- Connects the minus end of a cell stack to the battery's management board; 160 A continuous.
- Datum: the top of the board's terminals; y to the rear, z up, everything in one plane.
- Board: two M6 terminals, 13 mm square, at y = −17 and 23, rated 120 A each and soldered.
- Stack: an upright contact face at y = 97.2, facing the rear, with an M6 thread 35 mm below the datum.
- The board's tray is fixed to the same end plate as that contact, so both move together as the cells swell.
- Positions may be off by up to 1 mm.
- Bolts are driven from above and from the rear, each with a conical washer 14 mm across under its head.
- Copper should stay under 3.5 A/mm² between joints; steel parts are near.
- 10,000 a year.

Both ends ride on the same end plate, so nothing has to flex, and a solid bar is cheaper than a laminated one. Copper of 20 x 3 mm carries 160 A at 2.7 A/mm². Over the 110 mm from the stack's bolt to the nearer board terminal, and with half the current over the 40 mm between the terminals, it loses about 0.9 W.

The bar is an L: it lies on both board terminals, runs back, and turns down over the stack's contact. Lying on both terminals matters, because each is rated at 120 A and so takes about half the current. The bar starts 10 mm before the first bolt and ends 16 mm below the last, so the contact faces are covered.

All three holes are 8 mm for M6, which gives 1 mm of play in every direction. The solder joints then aren't pulled when the bolts are tightened.

It is blanked in one stroke, bent once, tinned for the joints and coated with epoxy between them.

CAD program (CadQuery, mm):

```python
"""Battery minus bar. From the cell stack's minus end to the management board."""

import cadquery as cq

Z_SEAT = 118
CELL_T = 71.7
CELL_H = 204.6
POLE_H = 2.6
CELLS = 8
PAD_GAP = 1.5
CELL_PITCH = CELL_T + PAD_GAP
STACK = CELLS * CELL_PITCH - PAD_GAP
INSULATOR_T = 1
PLATE_T = 16
PLATE_Y = STACK / 2 + INSULATOR_T + PLATE_T / 2
MODULE_L = 2 * PLATE_Y + PLATE_T
MODULE_Y = -112
MODULE_Z = Z_SEAT + MODULE_L / 2
Z_POLE = CELL_H + POLE_H
LINK_T = 2
TERMINAL_Y = MODULE_Y + Z_POLE + LINK_T
TERMINAL_Z = MODULE_Z + PLATE_Y
SOCKET_X = 3
TRAY_FOOT = 2
Z_TRAY = Z_SEAT + MODULE_L + TRAY_FOOT
BMS_T = 2
BMS_POST = 10
BMS_TOP = BMS_POST + BMS_T
LUG_Y = (SOCKET_X - 20, SOCKET_X + 20)
LUG_H = 13
Z_LUG = Z_TRAY + BMS_TOP + LUG_H
BAR_W = 20
BAR_T = 3
TERMINAL_LAP = 16
BAR_HOLE = {6: 8, 8: 10}  # by thread size, with 1 mm of play all round

half, back = BAR_W / 2, TERMINAL_Y + BAR_T
front, bottom = LUG_Y[0] - half, TERMINAL_Z - Z_LUG - TERMINAL_LAP

bar = (
    cq.Workplane("YZ")
    .polyline([
        (front, 0),
        (TERMINAL_Y, 0),
        (TERMINAL_Y, bottom),
        (back, bottom),
        (back, BAR_T),
        (front, BAR_T),
    ])
    .close()
    .extrude(half, both=True)
)

# the bend: the inside radius is one thickness
bar = bar.edges(cq.selectors.NearestToPointSelector((0, TERMINAL_Y, 0))).fillet(BAR_T)
bar = bar.edges(cq.selectors.NearestToPointSelector((0, back, BAR_T))).fillet(2 * BAR_T)

lug_holes = (
    cq.Workplane("XY")
    .pushPoints([(0, y) for y in LUG_Y])
    .circle(BAR_HOLE[6] / 2)
    .extrude(BAR_T)
)
terminal_hole = (
    cq.Workplane("XZ", origin=(0, TERMINAL_Y, TERMINAL_Z - Z_LUG))
    .circle(BAR_HOLE[6] / 2)
    .extrude(-BAR_T)
)

result = bar.cut(lug_holes).cut(terminal_hole)
```
